A sorting arm's forearm links its roll reducer to the wrist and houses two wrist motors; the plant builds 1,000 a year. Measure from the reducer's output face, on the roll axis. That output has a 97 mm pilot and, on a 72 mm circle of sixteen even places, twelve M5 threads in a row and a 6 mm dowel hole next to them. The wrist axis crosses 500 mm ahead. Its reducer, 90 mm across with eight M3 on an 80 mm circle, seats 70 mm to the right of the roll axis. Two motors with 40 mm flanges lie crosswise 426 mm behind the wrist axis, 36 mm above and below the roll axis, and drive belts along the right side. A fixed 30 mm tube and a cable coil occupy the roll axis. A cuff 53 mm across, 195 mm ahead, starts a 47 mm conduit that must swing with the wrist through ±140°. The wrist weighs 3 kg and carries 10 kg, 100 mm beyond its axis. Peak roll torque is 104 N m. The hall is dusty.

The conduit needs open space ahead of the cuff, so the forearm cannot be a closed tube to the wrist. I make it a housing at the rear that runs out into a beam on the right, with a mouth 265 mm ahead of the reducer face.

The beam is thinnest near the wrist, about 16 by 92 mm. Rolled on its side, it carries about 24 N m there on 92 × 16²/6 = 3,900 mm³, or 6 MPa. Full roll torque loads it more. With the wrist bent square and the load 100 mm off the roll axis, 104 N m pushes the load sideways with 1,040 N. The thinnest section lies about 100 mm behind the wrist axis, so this bends it with 104 N m, or 27 MPa, and twists it with as much, or 15 MPa of shear: together about 37 MPa. Bent by only 30°, the wrist holds the load 50 mm off the roll axis and 187 mm ahead of that section. A load caught there is pushed with 2,080 N, which bends the beam with 389 N m, or 100 MPa, and with the twist makes about 103 MPa. As-cast A356 yields at about 80 MPa, so it holds with a factor of two when the wrist is bent square, but fails at 30°. The castings must be heat-treated to T6 before machining: they then yield at about 165 MPa and hold at 30° with a factor of 1.6. Within about 20° of straight, a caught load could still bend the beam, so it must be checked after such a crash. Aluminium keeps the weight off the shoulder.

Sand casting suits the hollow shape. Two cores lie in the mouth and in the side windows, and the motors later enter through one of the windows. Walls are 5 mm, and 8 mm on the belt side, but 7 to 11 mm round the beam's hollow.

All belt-side faces lie in one plane, 78 mm right of the roll axis, so one set-up machines them. A bulkhead holds the cuff. Twelve 10 mm holes through it let a driver reach the M5 screws of the roll reducer. A low cast tongue stops the wrist past its limits.

CAD program (CadQuery, mm):

```python
"""Forearm. x runs forward along the roll axis (J4), y to the left and z up.

The roll reducer's output face lies at x = 140, and the wrist axis (J5) crosses at x = 640.
"""

import math
import cadquery as cq

FORE_LENGTH = 640
DRAFT = 1.5
STOCK = 3  # machining stock on castings
SPOT = 2  # depth of a spot face
LEAD = 0.5  # lead-in chamfer
DOWEL_FIT = 0.02  # off the hole in which a dowel is pressed
PITCH = {3: 0.5, 4: 0.7, 5: 0.8, 6: 1, 8: 1.25, 10: 1.5, 12: 1.75, 16: 2, 25: 1.5, 32: 1.5}
CLEAR = {3: 3.4, 4: 4.5, 5: 5.5, 6: 6.6, 8: 9, 10: 11, 12: 12.5, 16: 18}
DOWEL_L = {4: 10, 6: 12, 8: 20, 10: 24, 20: 70}
O_CORD = 2
O_GROOVE_DEPTH = 1.5
J4_FACE_RING = 58
J4_SEAT_X = 115
J4_OUTPUT, J4_OUTPUT_Z, J4_OUTPUT_CIRCLE = 97, 25, 72
J4_TUBE_SEAT = 56
FORE_ROWS = [(146, 54, 44), (190, 65, 34), (250, 65, 32), (330, 61, 26), (405, 56, 24), (445, 14, 19), (485, -28, 14), (508, -44, 10),
             (535, -58, 6), (590, -58, 5), (FORE_LENGTH, -58, 5)]
FORE_SIDE = [(146, 59, 24), (245, 66, 500), (520, 43, 500), (FORE_LENGTH + 50, 53, 49.5)]
FORE_BACK, FORE_WALL_X, COLLAR_R = 137, 154, 77
FORE_RIGHT, FORE_WALL = -78, 5
MOUTH_X, BEAM_LEFT, BLADE_LEFT, NOSE_R = 405, -27, -61, 50
BULKHEAD, BULKHEAD_CORE = (335, 351), 44  # bored in line with J4 for the cuff
CUFF_SCREW_ANGLE = 2.5 * 360 / 16
FORE_CUFF_SHOULDER = 60
J5_STOP_R, J5_STOP_NOSE, J5_STOP_Y = 84, 12, -52  # the beam runs out in a low tongue, which the wrist meets past either limit
BELT_COVER_SCREWS = [(161, 0), (343, 25), (343, -25), (525, 5)]
CUFF = 53
WRIST_MOTOR_Z = 36
BELT_PITCH = 3
J5_BELT, J6_BELT = (325, (40, 40)), (331, (19, 72))  # teeth on the belt; teeth on the motor and on the driven shaft
MOTOR_PLATE_SLOTS = 82
J5_FLOOR = -70
J5_RIM = -55
J5_HOUSING = 90
J5_HOUSING_CIRCLE = 80
J5_BEARING = (20, 32, 7)
BRIDGE_CIRCLE = 60
WRIST_LEAD_D = 8
COIL_END = 318
DRIVER_HOLE = 10  # through the bulkhead, ahead of each screw of the roll reducer


def level(z, x=0, y=0, way=1):
    """A plane that looks up (or down); its sketch axes are x and y."""
    return cq.Plane((x, y, z), (1, 0, 0), (0, 0, way))


def side(y, x=0, z=0, way=-1):
    """A plane that looks to the robot's right (or left); looking right, its sketch axes are x and z."""
    return cq.Plane((x, y, z), (1, 0, 0), (0, way, 0))


def front(x, y=0, z=0, way=1):
    """A plane that looks forward (or back); looking forward, its sketch axes are y and z."""
    return cq.Plane((x, y, z), (0, 1, 0), (way, 0, 0))


def polar(radius, angle):
    return radius * math.cos(math.radians(angle)), radius * math.sin(math.radians(angle))


def ring(circle, count, start=0):
    return [polar(circle / 2, start + 360 * k / count) for k in range(count)]


def oblong(u0, u1, v0, v1, radius=0):
    return [(u0, v0, radius), (u1, v0, radius), (u1, v1, radius), (u0, v1, radius)]


def outline(corners, plane):
    """A polygon of (u, v) or (u, v, corner radius), anticlockwise."""
    corners = [(*corner, 0)[:3] for corner in corners]
    bends = []
    for before, here, after in zip(corners[-1:] + corners[:-1], corners, corners[1:] + corners[:1]):
        point, radius = cq.Vector(here[:2]), here[2]
        come, go = (point - cq.Vector(before[:2])).normalized(), (cq.Vector(after[:2]) - point).normalized()
        turn = math.atan2(come.cross(go).z, come.dot(go))
        inward = cq.Vector(0, 0, 1).cross(come + go).normalized()
        leg = radius * math.tan(abs(turn) / 2)
        bends.append((point - come * leg, point + inward * math.copysign(radius / math.cos(turn / 2) - radius, turn), point + go * leg, radius))
    wire = cq.Workplane(plane).moveTo(bends[0][0].x, bends[0][0].y)
    for (_, middle, end, radius), following in zip(bends, bends[1:] + bends[:1]):
        if radius:
            wire = wire.threePointArc(middle, end)
        if (following[0] - end).Length > 1e-6:
            wire = wire.lineTo(following[0].x, following[0].y)
    return wire.close()


def spun(profile, plane):
    """A half section of (radius, height) or (radius, height, corner radius), revolved about the plane's normal."""
    return outline(profile, cq.Plane(plane.origin, plane.xDir, plane.yDir * -1)).revolve(360, (0, 0), (0, 1))


def wedge(plane, low, high, reach=400):
    """The slab from low to high over the plane, thinning by the draft to both sides of the plane's x axis."""
    fall = reach * math.tan(math.radians(DRAFT))
    section = [(0, low), (reach, low + fall), (reach, high - fall), (0, high), (-reach, high - fall), (-reach, low + fall)]
    end = cq.Plane(plane.origin - plane.xDir * reach, plane.yDir, plane.xDir)
    return cq.Workplane(end).polyline(section).close().extrude(2 * reach)


def even(rows, count):
    """Rows at even steps, on curves that pass through the given ones and never overshoot them."""
    steps = [math.hypot(b[0] - a[0], max(abs(v - u) for u, v in zip(a[1:4], b[1:4]))) for a, b in zip(rows, rows[1:])]
    rates = [[(v - u) / h for u, v in zip(a, b)] for a, b, h in zip(rows, rows[1:], steps)]
    slopes = [rates[0], *([2 * p * q / (p + q) if p * q > 0 else 0 for p, q in zip(a, b)] for a, b in zip(rates, rates[1:])), rates[-1]]
    out = []
    for i in range(count):
        s, k = i * sum(steps) / (count - 1), 0
        while k < len(steps) - 1 and s > steps[k]:
            s, k = s - steps[k], k + 1
        t, h = s / steps[k], steps[k]
        out.append([(1 + 2 * t) * (1 - t) ** 2 * a + t * (1 - t) ** 2 * h * p + t * t * (3 - 2 * t) * b + t * t * (t - 1) * h * q
                    for a, b, p, q in zip(rows[k], rows[k + 1], slopes[k], slopes[k + 1])])
    return out


def limb(rows, count):
    """A smooth body along x through rows of (x, right y, left y, half height, right and left corner radius), drafted from z = 0."""
    sections = []
    for x, right, left, half, r0, r1 in even(rows, count):
        lean = half * math.tan(math.radians(DRAFT + 0.5))
        corners = [(left, 0, 0), (left - lean, half, r1), (right + lean, half, r0), (right, 0, 0), (right + lean, -half, r0), (left - lean, -half, r1)]
        sections.append(outline(corners, front(x)).val())
    return cq.Workplane(obj=cq.Solid.makeLoft(sections))


def radial(centre, axis, way, radius):
    """A plane that looks outward from a drum."""
    return cq.Plane(cq.Vector(centre) + cq.Vector(way) * radius, axis, way)


def disc(plane, radius, height):
    return cq.Workplane(plane).circle(radius).extrude(height)


def bore(plane, d, depth, lead=LEAD):
    """A round seat with a flat floor and a lead-in."""
    r = d / 2
    mouth = [(r, -lead), (r + lead, 0)] if lead else [(r, 0)]
    return spun([(0, -depth), (r, -depth), *mouth, (0, 0)], plane)


def holes(plane, points, d, depth, core=0, way=0, sink=None, point=140):
    """A pattern of holes; the core drill goes on to the depth way.

    sink is a spot face or counterbore (diameter, height) over the plane.
    """
    r, core, way = d / 2, (core or d) / 2, way or depth
    profile = [(0, -way - core / math.tan(math.radians(point / 2))), (core, -way)]
    if core < r:
        profile += [(core, -depth), (r, -depth)]
    profile += [(r, 0)]
    profile += [(sink[0] / 2, 0), (sink[0] / 2, sink[1]), (0, sink[1])] if sink else [(0, 0)]
    hole = spun(profile, cq.Plane.XY()).val()
    return cq.Workplane(plane).pushPoints(points).eachpoint(lambda place: hole.moved(place), True)


def tapped(plane, points, d, depth, sink=None):
    return holes(plane, points, d, depth, round(d - PITCH[d] + 0.01, 1), depth + 2 * PITCH[d], sink)


def dowel_holes(plane, points, d):
    depth = DOWEL_L[d] / 2
    return holes(plane, points, d - DOWEL_FIT, depth, round(d - DOWEL_FIT - 0.2, 1), depth + 1)


def zero_hole(centre, axis, way, radius):
    """Each joint has one in both of its links. A gauge with two pins enters the pair only at 0 degrees, where the encoder is set."""
    return holes(radial(centre, axis, way, radius + 1), MIDDLE, 4, 7, point=118)


def clip_screw(bundle):
    """From the middle of a P-clip's loop to its screw."""
    return bundle / 2 + 8


MIDDLE = [(0, 0)]
ZERO_J4_WAY = (0, *polar(1, 40))


def pitch_radius(teeth):
    return teeth * BELT_PITCH / (2 * math.pi)


def belt_centres(teeth, pulleys):
    """The distance between its pulleys at which the belt is taut."""
    small, large = map(pitch_radius, pulleys)
    free = teeth * BELT_PITCH - math.pi * (small + large)
    return (free + math.sqrt(free ** 2 - 8 * (large - small) ** 2)) / 4


def fore_half(x):
    """The forearm's half height at x."""
    if x <= 175:
        return FORE_SIDE[0][1]
    face = cq.Face.makeFromWires(outline(FORE_OUTLINE, cq.Plane.XY()).val())
    return face.intersect(cq.Edge.makeLine((x, 0, 0), (x, 100, 0))).Edges()[0].Length()


FORE_OUTLINE = [(x, -half, r) for x, half, r in FORE_SIDE] + FORE_SIDE[::-1]
WRIST_MOTORS_AT = [(FORE_LENGTH - math.sqrt(belt_centres(*belt) ** 2 - WRIST_MOTOR_Z ** 2), way * WRIST_MOTOR_Z) for belt, way in ((J5_BELT, 1), (J6_BELT, -1))]
J5_BELT_ANGLE = math.degrees(math.atan2(-WRIST_MOTORS_AT[0][1], FORE_LENGTH - WRIST_MOTORS_AT[0][0]))
FORE_WINDOWS = [oblong(186, 248, -58, 58, 5), oblong(266, 324.5, -51, 51, 6), oblong(385, 455, -14, 14, 14)]

# the right side, with the belts
FORE_SIDE_FACE = outline(oblong(140, FORE_LENGTH + 54, -68, 68), side(FORE_RIGHT)).extrude(6)
FORE_COVER_THREADS = tapped(side(FORE_RIGHT), BELT_COVER_SCREWS, 4, 11)
FORE_PLATE_THREADS = [tapped(side(FORE_RIGHT, *at), [(u * MOTOR_PLATE_SLOTS / 2, 0) for u in (1, -1)], 4, 11) for at in WRIST_MOTORS_AT]
FORE_UNIT_HOLES = holes(side(FORE_RIGHT, FORE_LENGTH), ring(J5_HOUSING_CIRCLE, 8), CLEAR[3], J5_FLOOR - FORE_RIGHT + 1)
FORE_BRIDGE_THREADS = tapped(side(FORE_RIGHT, FORE_LENGTH), ring(BRIDGE_CIRCLE, 3, J5_BELT_ANGLE), 3, J5_FLOOR - FORE_RIGHT + 1)
FORE_SPARE_THREAD = tapped(side(-50, 504, 28, 1), MIDDLE, 6, 12, (12, 14))  # for a user's cable clamp

# the nose
FORE_NOSE_FACE = disc(side(J5_RIM, FORE_LENGTH, way=1), NOSE_R + 2, 5)
FORE_UNIT_SEAT = bore(side(J5_RIM, FORE_LENGTH, way=1), J5_HOUSING, J5_RIM - J5_FLOOR)
FORE_BEARING_SEAT = bore(side(J5_FLOOR, FORE_LENGTH, way=1), J5_BEARING[1], J5_FLOOR - FORE_RIGHT + 0.5)

# the back, on the roll reducer
J4_OUTPUT_X = J4_SEAT_X + J4_OUTPUT_Z
TUBE_SEAT_X = J4_OUTPUT_X + O_GROOVE_DEPTH
FORE_BACK_FACE = disc(front(FORE_BACK, way=-1), COLLAR_R + 2, 5)
FORE_PILOT = bore(front(FORE_BACK, way=-1), J4_OUTPUT, J4_OUTPUT_X - FORE_BACK)
FORE_RING_RECESS = bore(front(J4_OUTPUT_X, way=-1), J4_FACE_RING + 2 * O_CORD, O_GROOVE_DEPTH, 0)
FORE_TUBE_SEAT = bore(front(TUBE_SEAT_X, way=-1), J4_TUBE_SEAT, 9.5)
FORE_TUBE_WAY = bore(front(TUBE_SEAT_X + 9.5, way=-1), J4_TUBE_SEAT - 2, 8, 0)
J4_PLACES = ring(J4_OUTPUT_CIRCLE, 16, -5.5 * 360 / 16)
J4_PLACES_BACK = [(y, -z) for y, z in J4_PLACES]  # on a plane that looks back
FORE_OUTPUT_HOLES = holes(front(J4_OUTPUT_X, way=-1), J4_PLACES_BACK[:12], CLEAR[5], 18)
FORE_DOWELS = dowel_holes(front(J4_OUTPUT_X, way=-1), J4_PLACES_BACK[12:13], 6)
FORE_SCREW_SEAT = disc(front(FORE_WALL_X), J4_OUTPUT_CIRCLE / 2 + 6, STOCK + 1)

# the bulkhead
FORE_DRIVER_HOLES = holes(front(BULKHEAD[1]), J4_PLACES[:12], DRIVER_HOLE, BULKHEAD[1] - BULKHEAD[0] + 1)
FORE_CUFF_FACE = disc(front(BULKHEAD[0] + SPOT, way=-1), FORE_CUFF_SHOULDER / 2 + 2, SPOT + 2)
FORE_CUFF_SEAT = bore(front(BULKHEAD[0] + SPOT, way=-1), CUFF, BULKHEAD[1] - BULKHEAD[0] - SPOT + 0.5, 0)
CUFF_SCREW_X = (sum(BULKHEAD) + SPOT) / 2
CUFF_SCREW_PLANES = [radial((CUFF_SCREW_X, 0, 0), (1, 0, 0), (0, *polar(1, way * CUFF_SCREW_ANGLE)), 65) for way in (1, -1)]
FORE_CUFF_THREADS = [tapped(plane, MIDDLE, 6, 41) for plane in CUFF_SCREW_PLANES]
FORE_CLIP_THREAD = tapped(side(FORE_RIGHT, COIL_END + clip_screw(WRIST_LEAD_D)), MIDDLE, 5, J5_FLOOR - FORE_RIGHT + 2)
FORE_ZEROS = [zero_hole((142, 0, 0), (1, 0, 0), ZERO_J4_WAY, COLLAR_R), zero_hole((FORE_LENGTH, -74, 0), (0, 1, 0), (0, 0, -1), NOSE_R + 0.5)]


def forearm_casting():
    rows = [(x, FORE_RIGHT - 4.5, min(left, BLADE_LEFT) if x > 530 else left, fore_half(x), 2, r) for x, left, r in FORE_ROWS]
    mouth = outline(oblong(MOUTH_X, 600, BEAM_LEFT, 200, 22), level(0)).extrude(80, taper=-DRAFT)
    casting = limb(rows, 36).cut(mouth).cut(mouth.mirror("XY"))

    collar = spun([(0, 125), (COLLAR_R, 125), (COLLAR_R, 147, 10), (50, 196), (0, 196)], front(0))
    casting = casting.union(collar.intersect(wedge(front(0), FORE_BACK - 4.5, 300)))

    nose = disc(side(-40, FORE_LENGTH), NOSE_R + 0.5, 60)
    casting = casting.union(nose.intersect(wedge(side(0, FORE_LENGTH), -J5_RIM - 4, 4 - FORE_RIGHT)))

    tip, (length, half) = FORE_LENGTH - J5_STOP_R + J5_STOP_NOSE / polar(1, 15)[1], polar(115, 15)
    tongue = (
        outline([(tip - length, -half, 6), (tip, 0, J5_STOP_NOSE + 1), (tip - length, half, 6)], side(BLADE_LEFT - 3, way=1))
        .extrude(J5_STOP_Y + 0.5 - (BLADE_LEFT - 3), taper=8)
        .faces(">Y").edges().fillet(4)
    )
    casting = casting.union(tongue.intersect(wedge(side(0, FORE_LENGTH), -J5_STOP_Y, 100)))

    for way, plane in zip((1, -1), CUFF_SCREW_PLANES):  # seats square to the cuff's set screws
        wide = 6 + 20 * math.tan(math.radians(10))
        dimple = spun([(0, 0), (6, 0), (wide, 20), (0, 20)], level(way * 48, CUFF_SCREW_X, plane.origin.y, way))
        casting = casting.cut(dimple.intersect(disc(plane, 30, 30)))
    return casting


def forearm_cores():
    rows = [(max(x, FORE_WALL_X + STOCK) if x < 300 else BULKHEAD[0], J5_FLOOR, left - FORE_WALL, fore_half(x) - FORE_WALL, 4, r - FORE_WALL) for x, left, r in FORE_ROWS[:4]]
    core = limb(rows, 10)
    for window in FORE_WINDOWS[:2]:
        core = core.union(outline(window, side(-60)).extrude(26))
    core = core.union(disc(front(BULKHEAD[1]), BULKHEAD_CORE / 2, -25))
    ends = [outline(oblong(-30, 53, -50, 50, 21), front(BULKHEAD[1])).val(), outline(oblong(-24, 48, -45, 45, 21), front(MOUTH_X + 30)).val()]
    core = core.union(cq.Workplane(obj=cq.Solid.makeLoft(ends, True)))

    beam = (
        outline([(BULKHEAD[1] + 5, -49, 8), (482, -37, 12), (482, 37, 12), (BULKHEAD[1] + 5, 49, 8)], side(-38))
        .extrude(33)
        .faces("|Y").edges().fillet(5)
        .union(outline(FORE_WINDOWS[2], side(-60)).extrude(26))
    )
    return core, beam


forearm = forearm_casting()
for feature in (
    *forearm_cores(),
    FORE_SIDE_FACE, FORE_COVER_THREADS, *FORE_PLATE_THREADS, FORE_UNIT_HOLES, FORE_BRIDGE_THREADS,
    FORE_NOSE_FACE, FORE_UNIT_SEAT, FORE_BEARING_SEAT, FORE_SPARE_THREAD, FORE_CLIP_THREAD, *FORE_ZEROS,
    FORE_BACK_FACE, FORE_PILOT, FORE_RING_RECESS, FORE_TUBE_SEAT, FORE_TUBE_WAY, FORE_OUTPUT_HOLES, FORE_DOWELS, FORE_SCREW_SEAT,
    FORE_CUFF_FACE, FORE_CUFF_SEAT, FORE_DRIVER_HOLES, *FORE_CUFF_THREADS,
):
    forearm = forearm.cut(feature)

result = forearm
```
